Two of our gantry's columns end in a plate that carries a runway beam. Take the column's axis as datum. Below the plate are a 200 mm square tube and a sheet flare, 400 x 270 mm outside where it meets the plate.

On top sits the beam's foot, 260 mm square and 11.5 mm thick. It has six M16 x 30 screws with 3 mm washers, at x = ±105 and y = -105, 0 and 105, and a 12 mm dowel at (105, 52.5); y runs along the beam. The column may be erected with the flare's long side along the beam or across it, and one plate must serve both. It carries 4 kN down and a 7 kN blow along the beam, and the foot needs a flat seat. 80 a year.

Serving both directions settles the hole pattern. The foot's six screws, laid over themselves after a quarter turn, make a ring of eight M16 threads: a 3 x 3 grid at 105 mm without its middle. Each way uses six of them. The dowel needs two reamed 12 mm holes, at (105, 52.5) and (52.5, -105).

The plate is 420 x 290 mm, 10 mm beyond the flare all round, which gives the fillet weld a ledge. It starts as 20 mm S235. The screws reach 30 - 11.5 - 3 = 15.5 mm into it, about one diameter of thread.

The blank is laser-cut. Welding pulls it out of flat, so the top is ground afterwards to 19.5 mm, and only then drilled, tapped and reamed. The edges are broken by 0.4 mm before painting.

The part in CadQuery (millimetres):

```python
"""Narrow head plate."""

import cadquery as cq

EDGE_BREAK = 0.4  # on the cut edges of plates and trays that are too large to tumble
DOWEL = 12  # a dowel is pressed into the upper piece, and is a transition fit in the lower one's H7
GRIND = 0.5  # taken off each seat; the seats are ground because beams and ram outreach the mill
HEAD_T = 20 - GRIND
FOOT_PITCH = 105

blank = (
    cq.Workplane("XY")
    .box(420, 290, HEAD_T, centered=(True, True, False))
    .edges("|Z")
    .fillet(6)
    .faces("|Z")
    .edges()
    .chamfer(EDGE_BREAK)
)

# drilled for either way round
result = (
    blank.faces(">Z")
    .workplane(origin=(0, 0, HEAD_T))
    .rarray(2 * FOOT_PITCH, FOOT_PITCH, 2, 3)
    .hole(16)
    .faces(">Z")
    .workplane(origin=(0, 0, HEAD_T))
    .pushPoints([(0, -FOOT_PITCH), (0, FOOT_PITCH)])
    .hole(16)
    .faces(">Z")
    .workplane(origin=(0, 0, HEAD_T))
    .pushPoints([(FOOT_PITCH, FOOT_PITCH / 2), (FOOT_PITCH / 2, -FOOT_PITCH)])
    .hole(DOWEL)
)
```
